An undercounter refrigerator is slid into its bay on small supports under its side walls. Four are fitted to each, which makes 48,000 a year.
- The rear pair carries the cabinet. The metal above it lies 10 mm over the floor.
- The forward pair sits under metal 12 mm above the floor, behind two levelling feet, and may hang clear.
- The metal has a 3.2 or 3.4 mm hole on each support's axis, with free space above it.
- Load: 37 kg of refrigerator and 120 kg of goods. On an uneven floor two diagonal supports may carry it all, so 157 × 9.81 / 2 = 770 N each.
- No metal may touch the floor at these supports; it is mopped.
- Room: 20 mm round the axis.

The support must carry 770 N, slide, and keep its screw off the floor. It is a short cup moulded in glass-filled nylon, PA6-GF30, 10 mm high to suit the rear pair. The same piece at the front hangs 2 mm clear.

- **Ring on the floor:** 18 mm outside and 12 mm inside, about 140 mm². The load gives 770 / 140 = 5.5 MPa, low for this material.
- **Screw:** a 4.5 mm hole passes a 4.2 mm tapping screw, which bites in the metal's hole. Its head sits 7 mm deep in the cup. A head 3.5 mm high stays 3.5 mm above the floor.
- **Web:** 3 mm of nylon under the head is clamped to the metal.

The outside widens to 19 mm at the top. That 3° taper, and 2° in the cup, let the piece leave the mould.

The model, in OpenSCAD:

```openscad
// Glide.

$fn = 96;

BOTTOM = 12;
RAIL_T = 2;
GLIDE_H = BOTTOM - RAIL_T;

eps = 0.01;

// Disc of diameter d at z = 0, narrowing by the draft over the height h;
// under continues the same cone below z = 0.
module drafted_disc(d, h, draft, under = 0) {
    translate([0, 0, -under])
        cylinder(h = h + under,
                 r1 = d / 2 + under * tan(draft),
                 r2 = d / 2 - h * tan(draft));
}

difference() {
    translate([0, 0, GLIDE_H])
        mirror([0, 0, 1])
            drafted_disc(19, GLIDE_H, 3);

    drafted_disc(12, GLIDE_H - 3, 2, under = eps);

    translate([0, 0, -eps])
        cylinder(h = GLIDE_H + 2 * eps, d = 4.5);
}
```
